This cross member carries two sprung wheel arms of an indoor robot platform; 100 are needed a year. Measured from its middle, 8 mm pins lie fore and aft at mid-height: the arms' pivots at ±139 mm and the shocks' upper eyes at ±268 mm. Pivot and eye are each 16 mm across, 49 and 48.4 mm long along the pin, and come up from below. Cross rails 30 mm wide rest on top at ±275 mm, 15 mm above the pin axes, each held by two M6 screws 30 mm either side of the centreline; an equipment tray is screwed on at ±70 mm, 30 mm to one side. Each shock pushes up with about 136 N, and each pivot pin also takes a 30 N m twist about the vertical. Students must be able to move accessories.

Accessories that move call for slots, so I saw the rail from 30 x 90 mm slotted profile in 6063-T6. At 600 mm it runs 10 mm past the cross rails.

Four pockets are milled from below, 34 x 49.4 mm and 24.5 mm deep. That leaves 0.2 mm each side of the pivot and 1.5 mm above a 16 mm eye. A wider mouth, 1.8 mm all round, leads the parts in.

The pocket's width also sets the pin seats. Its walls stop at the profile's cores, so each pin sits in 10.8 mm of metal on either side, between pocket and slot floor. The seats' centres are 60 mm apart, so the twist puts 30 / 0.060 = 500 N on each. About 50 mm² bears beside the core's own 6.8 mm bore, which gives 10 MPa.

The 8 mm holes go right through in line, so a pin can enter from the front slot.

The model, in FreeCAD:

```python
"""Long rail."""

from math import sqrt

import FreeCAD as App
import Part
from FreeCAD import Vector

PROFILE, PROFILE_R, WEB = 30, 2, 1.6
SLOT_MOUTH, SLOT_LIP, SLOT_WIDE = 8.2, 1.8, 17
CORE, CORE_BORE = 11, 6.8
RAIL_L = 600
RAIL_CELLS = 3
RAIL_W = RAIL_CELLS * PROFILE
PIN_D = 8
POCKET_L, POCKET_W, POCKET_DEEP, POCKET_R = 34, 49.4, 24.5, 6.5  # under the rail, for knuckle and shock eye
POCKET_FLARE, POCKET_MOUTH_DEEP = 1.8, 8  # its wider mouth leads them in, and clears the spring's seat at full bump
PIVOT_X = 139
SHOCK_X = 268

X, Y, Z = Vector(1, 0, 0), Vector(0, 1, 0), Vector(0, 0, 1)


def rounded_rectangle(length, width, radius, z=0):
    """A face parallel to XY, centred on the Z axis."""
    x, y = length / 2 - radius, width / 2 - radius
    centres = [(x, y), (-x, y), (-x, -y), (x, -y)]
    arcs = [Part.makeCircle(radius, Vector(cx, cy, z), Z, 90 * i, 90 * (i + 1))
            for i, (cx, cy) in enumerate(centres)]
    edges = []
    for i, arc in enumerate(arcs):
        following = arcs[(i + 1) % 4]
        edges += [arc, Part.makeLine(arc.Vertexes[-1].Point, following.Vertexes[0].Point)]
    return Part.Face(Part.Wire(edges))


def polygon(points, centre=0, turn=0):
    """A face in XY, turned about the origin and then moved along X."""
    corners = [Vector(x, y, 0) for x, y in points]
    face = Part.Face(Part.makePolygon(corners + corners[:1]))
    face.Placement = App.Placement(Vector(centre, 0, 0), App.Rotation(Z, turn))
    return face


def profile_section(cells):
    """A slot 8 profile of so many 30 mm cells, in the YZ plane."""
    h, gap = PROFILE / 2, WEB / sqrt(2)
    side = [(SLOT_MOUTH / 2, h), (SLOT_MOUTH / 2, h - SLOT_LIP), (SLOT_WIDE / 2, h - SLOT_LIP),
            (SLOT_WIDE / 2, SLOT_WIDE / 2 + gap), (CORE / 2 - gap, CORE / 2)]
    slot = [*[(-x, y) for x, y in side], *side[::-1]]
    neck = h - SLOT_WIDE / 2 - WEB
    quarter = [(h - CORE / 2, CORE / 2 - gap), (neck, h - neck - gap), (neck, h - SLOT_LIP)]
    half = [*quarter, *[(-x, y) for x, y in quarter[::-1]]]
    end = (cells - 1) * h
    voids = []
    for i in range(cells):
        centre = i * PROFILE - end
        bore = Part.makeCircle(CORE_BORE / 2, Vector(centre, 0, 0), Z)
        voids.append(Part.Face(Part.Wire([bore])))
        for turn in (0, 180):
            voids.append(polygon(slot, centre, turn))
    for way in (-1, 1):
        voids.append(polygon(slot, way * end, -90 * way))
    for i in range(cells - 1):
        voids.append(polygon([*half, *[(-x, -y) for x, y in half]], i * PROFILE - end + h))
    section = rounded_rectangle(cells * PROFILE, PROFILE, PROFILE_R).cut(voids).Faces[0]
    # x to Y, y to Z
    turn = App.Placement(Vector(0, 0, 0), App.Rotation(Vector(1, 1, 1), 120))
    return section.transformed(turn.toMatrix())


pins = [side * x for side in (-1, 1) for x in (PIVOT_X, SHOCK_X)]
underside, flare = -PROFILE / 2, 2 * POCKET_FLARE

mouth = rounded_rectangle(POCKET_L + flare, POCKET_W + flare, POCKET_R + POCKET_FLARE, underside)
mouth = mouth.extrude(Z * (POCKET_MOUTH_DEEP + POCKET_FLARE))
mouth = mouth.makeChamfer(POCKET_FLARE, [e for e in mouth.Edges if e.BoundBox.ZMin > underside + 1])
pocket = rounded_rectangle(POCKET_L, POCKET_W, POCKET_R, underside).extrude(Z * POCKET_DEEP)
pocket = pocket.fuse(mouth).removeSplitter()

rail = profile_section(RAIL_CELLS).extrude(X * RAIL_L).translated(X * (-RAIL_L / 2))
rail = rail.cut([pocket.translated(X * x) for x in pins])
rail = rail.cut([Part.makeCylinder(PIN_D / 2, RAIL_W, Vector(x, -RAIL_W / 2, 0), Y) for x in pins])

result = rail.removeSplitter()
Part.show(result)
```
